- Ties a robot's carriage to an endless toothed belt that runs below it. The belt can't be cut.
- Belt: HTD 3M, 15 mm wide, standing on edge, with 3 mm pitch and teeth 1.1 mm high. Take its mid-width as height 0.
- The carriage's underside is at height 13. It has a pocket 25.1 x 11.1 mm and 1.5 deep, with two M4 screws 17 mm apart that reach up to 7 mm into this part.
- Behind the tips of the teeth at least 16 mm are free before the returning run. The trough's floor is at height -10.5.
- A clamping plate on the belt's back is screwed to this part above the belt, at height 10.
- Pull: 105 N in a start, 209 N at a stall, both ways.
- 400 a year.

An endless belt can only be gripped from its two faces, so this piece stands inside the loop and takes the teeth.

- **Form:** a block 25 x 11 x 22.5 mm, milled from 6061 and anodised. It reaches from height -8, clear of the floor, to 14.5, the bottom of the carriage's pocket.
- **Grooves:** eight, 2 mm wide and 1.2 mm deep, at the belt's pitch. A stall puts 209 / 8 = 26 N on each tooth. They run the full height, so one cutter makes them in straight passes.
- **Top:** the pocket has 0.1 mm of play, and a 0.6 mm chamfer leads the block in. The pocket sets its place, and the screws pull it home.
- **Threads:** two blind M4 from above, 8.5 mm deep. Two M3 go right through at height 10, 7 mm apart, so they pass between the M4 holes and above the belt.

CAD program (build123d, mm):

```python
"""Belt anchor."""

from functools import cache
from typing import NamedTuple
from build123d import *

NY = (0, -1, 0)
DOWN = (0, 0, -1)
SIDES = (1, -1)
STANDING = (Align.CENTER, Align.CENTER, Align.MIN)
PITCH = {3: 0.5, 4: 0.7, 5: 0.8, 6: 1, 8: 1.25}  # ISO 261, coarse
CORE = {3: 2.5, 4: 3.3, 5: 4.2, 6: 5, 8: 6.8}


class Holes(NamedTuple):
    """Like holes: their mouths, the way into the metal, and their sizes."""

    places: list
    way: tuple
    d: float
    depth: float
    kind: str = "drilled"
    pilot: float = 0  # drilled depth of a blind thread
    head: float = 0  # diameter of the counterbore or countersink
    sink: float = 0  # depth of the counterbore


def tapped(m, places, way, depth, blind=False):
    return Holes(places, way, m, depth, "tapped", depth + 3 * PITCH[m] if blind else 0)


BLOCK_H = 13
BELT_PITCH = 3
GROOVE_R, GROOVE_SINK = 1, 0.2  # tooth groove of pulleys and anchor
ANCHOR_L = 25
ANCHOR_T = 11
ANCHOR_FOOT = -8
ANCHOR_SCREW_X = 8.5
POCKET_D = 1.5
ANCHOR_CHAMFER = 0.6
ANCHOR_TOP = BLOCK_H + POCKET_D
ANCHOR_GROOVES = [BELT_PITCH * (k + 0.5) for k in range(-4, 4)]  # one for every tooth that lies on the anchor
KEEPER_SCREW = (3.5, 10)
ANCHOR_HOLES = {
    "carriage": tapped(4, [(s * ANCHOR_SCREW_X, 0, ANCHOR_TOP) for s in SIDES], DOWN, 8.5, blind=True),
    "keeper": tapped(3, [(s * KEEPER_SCREW[0], ANCHOR_T / 2, KEEPER_SCREW[1]) for s in SIDES], NY, ANCHOR_T),
}


def drill(*groups):
    """Cuts groups of holes into the part that is being built."""
    for holes in groups:
        with Locations(*[Plane(place, z_dir=holes.way) for place in holes.places]):
            Cylinder(holes.d / 2, holes.depth, align=STANDING, mode=Mode.SUBTRACT)
            if holes.pilot:
                Cylinder((CORE[holes.d] if holes.kind == "tapped" else holes.d - 0.2) / 2, holes.pilot, align=STANDING, mode=Mode.SUBTRACT)
            if holes.sink:
                Cylinder(holes.head / 2, holes.sink, align=STANDING, mode=Mode.SUBTRACT)
            elif holes.head:
                Cone(holes.head / 2, holes.d / 2, (holes.head - holes.d) / 2, align=STANDING, mode=Mode.SUBTRACT)


@cache
def make_belt_anchor():
    """Eight teeth of the belt lie in its grooves; its chamfered top finds the pocket of the carriage."""
    with BuildPart() as anchor:
        with Locations((0, 0, ANCHOR_FOOT)):
            Box(ANCHOR_L, ANCHOR_T, ANCHOR_TOP - ANCHOR_FOOT, align=STANDING)
        chamfer(anchor.faces().sort_by(Axis.Z)[-1].edges(), ANCHOR_CHAMFER)
        with BuildSketch(Plane.XY.offset(ANCHOR_FOOT)):
            with Locations(*[(x, ANCHOR_T / 2 - GROOVE_SINK) for x in ANCHOR_GROOVES]):
                Circle(GROOVE_R)
                Rectangle(2 * GROOVE_R, GROOVE_R, align=(Align.CENTER, Align.MIN))
        extrude(amount=ANCHOR_TOP - ANCHOR_FOOT, mode=Mode.SUBTRACT)
        drill(*ANCHOR_HOLES.values())
    return anchor.part


result = make_belt_anchor()
```
